- Guides a valve's sliding stem inside its bellows, and stops it when the valve is shut.
- Datum: the floor of a recess in the steel bonnet. Below it, a 19 mm hole goes 5 mm through to the valve's inside.
- The stem's steel shank is 15.8 mm across and slides 28 mm. A lever also pushes it sideways.
- The stem's wide, flat head must stop 18 mm above the floor. A strong hand brings it down with 2.7 kN.
- Room above the floor: a pocket 27.5 mm across and 1.4 mm high in the bellows base, then 21 mm across inside the bellows.
- The bellows' inside is vacuum. It must pump out through this part, also with the head down.
- No grease; clean, dry gas at 1e-8 mbar; baking at 150 °C.
- Quantity: 400 a year.

A steel stem has to slide here without grease, in vacuum and through a 150 °C bake. PEEK does that without galling, and is turned and reamed from rod.

The 16 mm bore leaves 0.1 mm round the shank and guides it over 23 mm. A 19.08 mm seat presses into the bonnet's 19 mm hole. That closes the bore there by about 0.08 mm, to 0.06 mm round the shank, and a bake can set it closer still, so the bore must be reamed to 16 mm again after pressing. The 27 mm rim, 1.2 mm thick, rests on the recess floor and is trapped by the bellows base.

The 20 mm barrel clears the bellows by 0.5 mm all round and ends at 18 mm, where the stem's head lands. Inside its chamfer that end has about 93 mm², so 2.7 kN gives 29 MPa. If the rim alone carried the load, its shear would be 2700/(π x 20 x 1.2) = 36 MPa. PEEK softens above about 143 °C, so both are still to be tested at 150 °C.

A keyway, 3 mm wide and 0.6 mm deep, vents the bellows along the bore. The head covers its end when shut, so a 1.5 mm cross hole keeps it open.

CAD program (CadQuery, mm):

```python
"""Guide bush. Guides the stem and stops it when shut. The bellows base traps its rim; keyway and cross hole vent the bellows.

The recess floor is at z = 13, and z points up into the bellows.
"""

import cadquery as cq

EDGE = 0.3  # broken edges
FLANGE_T = 9
REGISTER_H = 1
BONNET_X = 2 * FLANGE_T
TUBE_END = 88
STROKE = 28
RECESS = 5
STEM_D = 16
STEM_HEAD = 7
BUSH_SEAT, BUSH_D, BUSH_RIM_D, BUSH_RIM, VENT_D, VENT_W, VENT_R = 19, 20, 27, 1.2, 1.5, 3, 8.6
NUT_L = 10
BEARING_L = 11.5
COLLAR_L = 3
COLLAR_ROOM = 2.5
BASE_X = BONNET_X - RECESS
BEARING_X = TUBE_END - BEARING_L
NUT_SHUT = BEARING_X - COLLAR_L + COLLAR_ROOM - STROKE - NUT_L
BUSH_START = FLANGE_T - REGISTER_H
BUSH_END = NUT_SHUT - STEM_HEAD

bush = (
    cq.Workplane("XY", origin=(0, 0, BUSH_START))
    .circle((BUSH_SEAT + 0.08) / 2)
    .extrude(BASE_X - BUSH_START)
    .faces(">Z")
    .workplane()
    .circle(BUSH_RIM_D / 2)
    .extrude(BUSH_RIM)
    .faces(">Z")
    .workplane()
    .circle(BUSH_D / 2)
    .extrude(BUSH_END - BASE_X - BUSH_RIM)
    .faces("<Z or >Z")
    .edges()
    .chamfer(EDGE)
    .faces(">Z")
    .workplane()
    .hole(STEM_D)
)

keyway = cq.Workplane("XY").box(VENT_R, VENT_W, NUT_SHUT, centered=(False, True, False))
cross_hole = cq.Workplane("YZ", origin=(0, 0, BUSH_END - 3)).circle(VENT_D / 2).extrude(BUSH_D)

result = bush.cut(keyway).cut(cross_hole)
```
